- Carries three M8 × 1 panel connectors through the wall of a connector box, sealed to IP54.
- Datum: middle of the connector row, on the wall's outer face.
- Connectors: 13.6 mm apart, hexagon 10 mm across flats, thread 9 mm long, lock nut 2.5 mm. Each brings an O-ring under its hexagon, which seals its hole.
- Wall: 2.6 mm thick at the top, its outer face leaning in by 0.55°. Its inner face leans 1.1° the other way, so the wall is 3.3 mm thick at the notch's foot. Its U-shaped notch is open upward, 40.4 mm wide at the top, with sides leaning 1.1° and its foot 11.2 mm below the row.
- A lid closes the notch 13 mm above the row, and its gasket seals the insert's top. The lid's edge stands 0.15 mm outside the datum.
- Seal: 1.5 mm round cord between insert and notch.
- Flat wall available: 52 mm wide; a deck lies 16 mm below the row.
- Loads: nut tightening and hand pulls on cables.
- 10,000 a year. The mould may have one side core.

The notch opens upward, so the part can slide in like a sash and be trapped by the lid, without screws. A face plate 47.6 mm wide lies outside the wall, and a tongue inside it overlaps the notch's edge by 0.7 mm. The slot between them has 0.3 mm of play and follows the wall's lean.

The neck carries a groove for the cord, which is squeezed from 1.5 to 1.2 mm against the notch. The groove lies across the mould's draw, so it takes the one side core and widens downward to release it.

The connectors sit in a recess 1.5 mm deep, which leaves 6.1 mm to clamp. With the 2.5 mm nut that makes 8.6 mm, inside the 9 mm thread. Holes are 8.15 mm at their narrowest. PA6-GF30 resists the nuts, and pockets behind leave a 1.8 mm wall at the neck's edge, so the thick back does not sink.

The part in FreeCAD (millimetres):

```python
"""Insert."""

import math
import FreeCAD as App
import Part
from FreeCAD import Vector

DECK = 87
TOWER_H = 29
TOWER_WALL = 2.6
TOWER_DRAFT = 0.55
TOWER_ROOM_DRAFT = 1.1
INSERT_Z, INSERT_W, INSERT_H, INSERT_T, INSERT_R = 103, 47.6, 29.4, 3, 6
RECESS_W, RECESS_H, RECESS_DEPTH, M8_PITCH = 42, 15, 1.5, 13.6
NECK_W, NECK_LOW, NECK_R, NECK_PLAY, TONGUE, INSERT_BACK, INSERT_WALL = 38, -10, 4, 0.3, 1.9, 4.6, 1.8
CORD_ROOM = 1.2
M8_HOLE = 8.15
CORD_GROOVE, CORD_Z = 1.8, -1.5  # least width and middle of the cord's groove in the neck
NECK_TOP = DECK + TOWER_H - INSERT_Z


def tan(degrees):
    return math.tan(math.radians(degrees))


def polygon(points):
    return Part.Face(Part.makePolygon(points + points[:1]))


def across(points, reach):
    """A bar along x, reach long each way, from (y, z) points."""
    return polygon([Vector(-reach, y, z) for y, z in points]).extrude(Vector(2 * reach, 0, 0))


def rounded_rectangle(w, h, low_r, high_r, z, y=0):
    """A wire at z, centred on y, with its own radius for the low and the high corners."""
    right, top = w / 2, h / 2
    corners = [
        (low_r - right, y + low_r - top, low_r, 180),
        (right - low_r, y + low_r - top, low_r, 270),
        (right - high_r, y + top - high_r, high_r, 0),
        (high_r - right, y + top - high_r, high_r, 90),
    ]
    arcs = []
    for cx, cy, r, start in corners:
        angles = [math.radians(start + turn) for turn in (0, 45, 90)]
        arcs.append(Part.Arc(*[Vector(cx + r * math.cos(a), cy + r * math.sin(a), z) for a in angles]))
    edges = []
    for arc, following in zip(arcs, arcs[1:] + arcs[:1]):
        edges += [arc.toShape(), Part.LineSegment(arc.EndPoint, following.StartPoint).toShape()]
    return Part.Wire(edges)


def slot(w, h, z):
    """A wire at z with round ends, w long overall."""
    r, x = h / 2, (w - h) / 2
    return Part.Wire([
        Part.LineSegment(Vector(-x, -r, z), Vector(x, -r, z)).toShape(),
        Part.Arc(Vector(x, -r, z), Vector(x + r, 0, z), Vector(x, r, z)).toShape(),
        Part.LineSegment(Vector(x, r, z), Vector(-x, r, z)).toShape(),
        Part.Arc(Vector(-x, r, z), Vector(-x - r, 0, z), Vector(-x, -r, z)).toShape(),
    ])


def drafted(outline, z, height, angle, edge_r=0):
    """The outline(inset, z), laid at z and drawn up or down with draft; edge_r rounds its far edges."""
    far = z + height
    part = Part.makeLoft([outline(0, z), outline(abs(height) * tan(angle), far)], True, True)
    if edge_r:
        part = part.makeFillet(edge_r, [e for e in part.Edges if abs(e.CenterOfMass.z - far) < 0.01])
    return part


def core_pin(d, z, depth, angle):
    """A tapered core that is d across at z and reaches depth up from there."""
    return Part.makeCone(d / 2, d / 2 - depth * tan(angle), depth, Vector(0, 0, z))


def neck_points(grow, top):
    """The U that an insert slides into, narrower at its foot."""
    low, half = NECK_LOW - grow, lambda y: NECK_W / 2 + grow + (y - NECK_TOP) * tan(TOWER_ROOM_DRAFT)
    return [(-half(top), top), (-half(low), low), (half(low), low), (half(top), top)]


def neck_block(grow, height):
    """The neck's U, drawn up from the insert's back."""
    points = [Vector(x, y, -INSERT_BACK) for x, y in neck_points(grow, NECK_TOP)]
    block = polygon(points).extrude(Vector(0, 0, height))
    foot = [
        e for e in block.Edges
        if abs(e.CenterOfMass.y - (NECK_LOW - grow)) < 0.01 and abs(e.CenterOfMass.x) > 1
    ]
    return block.makeFillet(NECK_R + grow, foot)


M8_ROW = [Vector(k * M8_PITCH, 0, 0) for k in (-1, 0, 1)]


def wall_slab():
    """The connector housing's wall with its play, as the insert sees it."""
    outside = lambda y: NECK_PLAY / 2 - y * tan(TOWER_DRAFT)
    inside = lambda y: -NECK_TOP * tan(TOWER_DRAFT) - TOWER_WALL - NECK_PLAY / 2 + (y - NECK_TOP) * tan(TOWER_ROOM_DRAFT)
    points = [(y, outside(y)) for y in (NECK_TOP, -60)] + [(y, inside(y)) for y in (-60, NECK_TOP)]
    return across(points, INSERT_W / 2 + 6)


def insert_cores():
    pin = core_pin(M8_HOLE + 0.15, -INSERT_BACK, INSERT_BACK + INSERT_T - RECESS_DEPTH, 0.7)
    return [pin.translated(place) for place in M8_ROW]


def insert_neck():
    """What passes through the wall's notch, with the groove of the cord, which widens the way its slide draws."""
    half = lambda y: CORD_GROOVE / 2 + (NECK_TOP - y) * tan(TOWER_DRAFT)
    points = [(y, CORD_Z + half(y)) for y in (NECK_TOP, -INSERT_H)] + [(y, CORD_Z - half(y)) for y in (-INSERT_H, NECK_TOP)]
    neck = neck_block(CORD_ROOM - NECK_PLAY, INSERT_BACK + 1)
    neck = neck.cut(across(points, INSERT_W))
    return neck.fuse(neck_block(0, INSERT_BACK)).removeSplitter()


def plate(inset, z):
    return rounded_rectangle(INSERT_W - 2 * inset, INSERT_H - 2 * inset, INSERT_R - inset, 1.5 - inset, z)


def recess(inset, z):
    return slot(RECESS_W - 2 * inset, RECESS_H - 2 * inset, z)


def pocket(inset, z):
    w = NECK_W - 2 * INSERT_WALL - 0.8 - 2 * inset
    h = NECK_TOP - NECK_LOW - 2 * INSERT_WALL - 2 * inset
    return rounded_rectangle(w, h, 2 - inset, 2 - inset, z, (NECK_TOP + NECK_LOW) / 2)


def insert_pockets():
    """The hollows in the back, around a boss for each M8 hole that thickens towards its root."""
    depth = INSERT_BACK - 0.3
    boss = Part.makeCone(5.7, 5.7 + depth * tan(1.5), depth, Vector(0, 0, -INSERT_BACK))
    return drafted(pocket, -INSERT_BACK, depth, 1.5).cut([boss.translated(place) for place in M8_ROW])


part = drafted(plate, -1, INSERT_T + 1, 2, 0.6)
part = part.cut(Part.makeBox(2 * INSERT_W, 10, 5, Vector(-INSERT_W, NECK_TOP, 0.3 - 5)))  # clears the lid's edge
part = part.fuse(neck_block(TONGUE, INSERT_BACK)).removeSplitter()
part = part.cut(wall_slab())
part = part.fuse(insert_neck()).removeSplitter()
part = part.cut(drafted(recess, INSERT_T, -RECESS_DEPTH, 25))
part = part.cut(insert_pockets())
part = part.cut(insert_cores())

result = part.removeSplitter()
Part.show(result)
```
